A coater's slot die, 7.3 kg, hangs under a bar by two equal brackets, 166 mm apart, which are washed with it in solvent; 120 brackets a year. Take the datum on the die's top, in the bracket's middle, below the front face of the lift plate to which the bar is bolted, with y to the rear. The bar's underside is at z 16, from y -23 to 0, with two M5 threads 24 mm apart at y -11.5; the die's top runs from y -28 to 16, with two M5 threads 31 mm apart at y 8; and the lift plate's underside, also at z 16, covers y 0 to 12 and must not be touched when the die is tilted slightly to level its lip.

Bar and die lie one above the other but their threads are 19.5 mm apart in depth, so the bracket is a flat block, 45 x 37 x 16 mm, screwed upward into the bar and downward into the die. It is milled from 304 for the solvents. The pair is ground to height together, because any difference between them would tilt the lip.

Behind y -1 the top is cut 1 mm lower. Without this step it would lie against the lift plate, and the die could not be tilted.

All screw heads are sunk. Those into the die end level with the lowered top, since the lift plate passes right over them. Those into the bar sit 1 mm inside the underside, so that the block lies flat on the die. Each bracket carries 36 N, which over 19.5 mm gives at most 0.7 N m and, where the screw holes leave 25 mm of the width, less than 1 MPa. The screws, not the load, set its size.

The part in OpenSCAD (millimetres):

```openscad
// Die hanger. Its origin lies on the die's top at the bracket's front face, 21 mm in front of the brief's datum.
// Places such as LIP_Z and PLATE_FACE are measured in the machine.

$fn = 96;

eps = 0.01;

CLEARANCE = 5.5;  // for M5
COUNTERBORE = 10;
SCREW_LENGTH = 20;
LIP_Z = 393;
FACE_Y = -41;
PLATE_FACE = -13;
PLATE_UNDER = 479;
DIE_H = 70;
DIE_HALF = 22;
SLOT_Y = FACE_Y + DIE_HALF;
DIE_TOP = LIP_Z + DIE_H;
BAR_FACE = -36;
HANGER_W = 45;
HANGER_FACE = -34;
HANGER_HOLES = 31;
HANGER_RELIEF = 1;
HANGER_BAR_HOLES = 24;  // the bar's threads lie inboard of the counterbores for its outer bolts to the lift plate

hanger_d = SLOT_Y + DIE_HALF - HANGER_FACE;
hanger_h = PLATE_UNDER - DIE_TOP;
relief_y = PLATE_FACE - HANGER_RELIEF - HANGER_FACE;

module octagon(u, v, bevel) {
    polygon([
        [u[0] + bevel, v[0]], [u[1] - bevel, v[0]], [u[1], v[0] + bevel], [u[1], v[1] - bevel],
        [u[1] - bevel, v[1]], [u[0] + bevel, v[1]], [u[0], v[1] - bevel], [u[0], v[0] + bevel]
    ]);
}

// A screw hole with its head's seat at the origin and its shank along +z.
module counterbored_hole(deep = 100) {
    translate([0, 0, -eps])
        cylinder(d = CLEARANCE, h = SCREW_LENGTH + eps);
    translate([0, 0, -deep])
        cylinder(d = COUNTERBORE, h = deep);
}

// Behind the bar its top stays clear of the lift plate, so that the die can be tilted.
module die_hanger() {
    difference() {
        linear_extrude(hanger_h)
            octagon([-HANGER_W / 2, HANGER_W / 2], [0, hanger_d], 1);

        translate([-HANGER_W / 2 - eps, relief_y, hanger_h - HANGER_RELIEF])
            cube([HANGER_W + 2 * eps, HANGER_W - relief_y, 2 * HANGER_RELIEF]);

        for (s = [-1, 1]) {
            // Hanger die screws
            translate([s * HANGER_HOLES / 2, SLOT_Y + 14 - HANGER_FACE, 10])
                rotate([180, 0, 0])
                    counterbored_hole();

            // Hanger bar screws
            translate([s * HANGER_BAR_HOLES / 2, (BAR_FACE + PLATE_FACE) / 2 - HANGER_FACE, hanger_h - 10])
                counterbored_hole();
        }
    }
}

die_hanger();
```
